At the front of a plastic auger, a small part must drive the knife and centre the auger in the perforated plate.

Take the knife's back face as zero, positive towards the outlet:
- Auger: acetal, moulded round the part. Its root is 11.2 mm in radius and solid from −17.9 to −0.8.
- From −0.8 to 0 a wave washer with a 12.2 mm bore surrounds the part.
- Knife: 0 to 2.8, with a 9.2 mm square hole of 1.5 mm corner radius. It must slide freely along the part.
- Plate: 2.8 to 5.1, with an 8.2 mm round hole. It stands still while the part turns.

In a jam the full crank torque of 3.8 N m can reach the knife. Meat juice, salt and hot washing water are always there, and the part is never removed. 100,000 a year are wanted.

Salt, juice and food contact ask for stainless steel, and the shape is a plain row of steps that shrink towards one end. So it is cold headed from 304 wire, with no cutting waste.

The head, 15 mm in diameter and 11 mm long, lies in the auger and is knurled to grip. The torque loads the acetal round it with 3,800 / (2π × 7.5² × 11), about 1 MPa in shear. Being round, it leaves an even wall of nearly 4 mm.

Next comes a 9 mm square with 1.5 mm corners, 0.1 mm a side smaller than the knife's hole. Torsion in it is 3,800 / (0.208 × 9³) = 25 MPa. It ends 0.6 mm short of the plate, so its corners never rub there.

An 8 mm journal runs in the plate and stands out 3 mm beyond it. Its 1 mm chamfer finds the hole when the plate is put on.

CAD program (OpenSCAD, mm):

```openscad
// Knife pin. Z = 0 is the rear end of the head, 15.9 mm behind the knife's back face, and Z points to the outlet.
// MOUTH_X, PIN_X and PLATE_X are stations along the auger's axis, on which the knife's back face is at 82.4.

$fn = 96;

MOUTH_X = 87.5;
PIN_X = 66.5;
PIN_HEAD_D = 15;
PIN_HEAD = 11;
PIN_SQUARE = 9;
PIN_CORNER = 1.5;
PIN_D = 8;
PLATE_T = 2.3;
PLATE_X = MOUTH_X - PLATE_T;
SQUARE_L = PLATE_X - 0.6 - PIN_X;
PIN_L = MOUTH_X + 3 - PIN_X;
HEAD_FILLET = 0.5;
PIN_CHAMFER = 1;

// A round head in the auger, drawn without its knurl, a square for the knife, a journal for the plate
module head() {
    rotate_extrude()
        intersection() {
            offset(r = HEAD_FILLET)
                offset(delta = -HEAD_FILLET)
                    translate([-PIN_HEAD_D / 2, 0])
                        square([PIN_HEAD_D, PIN_HEAD]);
            square([PIN_HEAD_D, PIN_HEAD]);
        }
}

module square_shank() {
    linear_extrude(SQUARE_L)
        offset(r = PIN_CORNER)
            square(PIN_SQUARE - 2 * PIN_CORNER, center = true);
}

module journal() {
    rotate_extrude()
        polygon([
            [0, 0],
            [PIN_D / 2, 0],
            [PIN_D / 2, PIN_L - PIN_CHAMFER],
            [PIN_D / 2 - PIN_CHAMFER, PIN_L],
            [0, PIN_L]
        ]);
}

union() {
    head();
    square_shank();
    journal();
}
```
